A clear guard surrounds the lifting tower of a beaker-plating machine. We need its front face, through which the moving arm reaches out to the bath.
- It closes a hood 120 mm wide and 288 mm high above the deck, with walls 4 mm thick
- The arm is a flat bar on edge, 4 mm thick and 12 mm high, on the centre line. Its middle is 208 mm above the deck at the top of the stroke
- It drops 50 mm, or 57 mm if the landing pad fails; users also lift it by hand, by up to 30 mm
- The guard must come off upward with the arm in place
- A 12 mm test finger must not get in
- The slider must stay visible; acid splashes
- Quantity: 60 a year

A flat plate with one slot is enough, laser-cut from clear cast acrylic 4 mm thick, the same as the walls it joins. The cut leaves stress along the edges, so the plate is annealed before it is solvent-cemented to the hood.

The slot is 7 mm wide. That gives the arm 1.5 mm on each side and is far too narrow for a 12 mm finger. It ends 248 mm above the deck. The arm's upper edge is at 214 mm at the top of its stroke, so there is room for the 30 mm lift by hand.

Below, the slot runs out through the lower edge. A closed slot would trap the arm, and the arm would have to come off each time the guard does. The 40 mm of plate above the slot hold the two halves together, and the hood's sides support the rest. The top corners are rounded to 4 mm.

The part in FreeCAD (millimetres):

```python
"""Guard front. The slot is open below, so that the guard lifts off over the arm."""

import math

import FreeCAD as App
import Part
from FreeCAD import Vector

HEIGHT = 330
FOOT_H = 14
BASE_T = 28
DECK = FOOT_H + BASE_T
GUARD_W = 120
GUARD_T = 4
GUARD_H = HEIGHT - DECK
GUARD_SLOT_W, GUARD_SLOT_TOP = 7, 290


def arch(width, height, radius):
    """A plate standing on y = 0 with its two top corners rounded."""
    x = width / 2
    xc, yc = x - radius, height - radius
    d = radius * math.sqrt(0.5)
    return Part.Face(Part.Wire([
        Part.LineSegment(Vector(-x, 0, 0), Vector(x, 0, 0)).toShape(),
        Part.LineSegment(Vector(x, 0, 0), Vector(x, yc, 0)).toShape(),
        Part.Arc(Vector(x, yc, 0), Vector(xc + d, yc + d, 0), Vector(xc, height, 0)).toShape(),
        Part.LineSegment(Vector(xc, height, 0), Vector(-xc, height, 0)).toShape(),
        Part.Arc(Vector(-xc, height, 0), Vector(-xc - d, yc + d, 0), Vector(-x, yc, 0)).toShape(),
        Part.LineSegment(Vector(-x, yc, 0), Vector(-x, 0, 0)).toShape(),
    ]))


front = arch(GUARD_W, GUARD_H, GUARD_T).extrude(Vector(0, 0, GUARD_T))

# The slot starts 1 mm below the plate and ends in a half circle
r = GUARD_SLOT_W / 2
top = GUARD_SLOT_TOP - DECK
slot = Part.Face(Part.Wire([
    Part.LineSegment(Vector(-r, -1, 0), Vector(r, -1, 0)).toShape(),
    Part.LineSegment(Vector(r, -1, 0), Vector(r, top - r, 0)).toShape(),
    Part.Arc(Vector(r, top - r, 0), Vector(0, top, 0), Vector(-r, top - r, 0)).toShape(),
    Part.LineSegment(Vector(-r, top - r, 0), Vector(-r, -1, 0)).toShape(),
]))
front = front.cut(slot.extrude(Vector(0, 0, GUARD_T)))

result = front
Part.show(result)
```
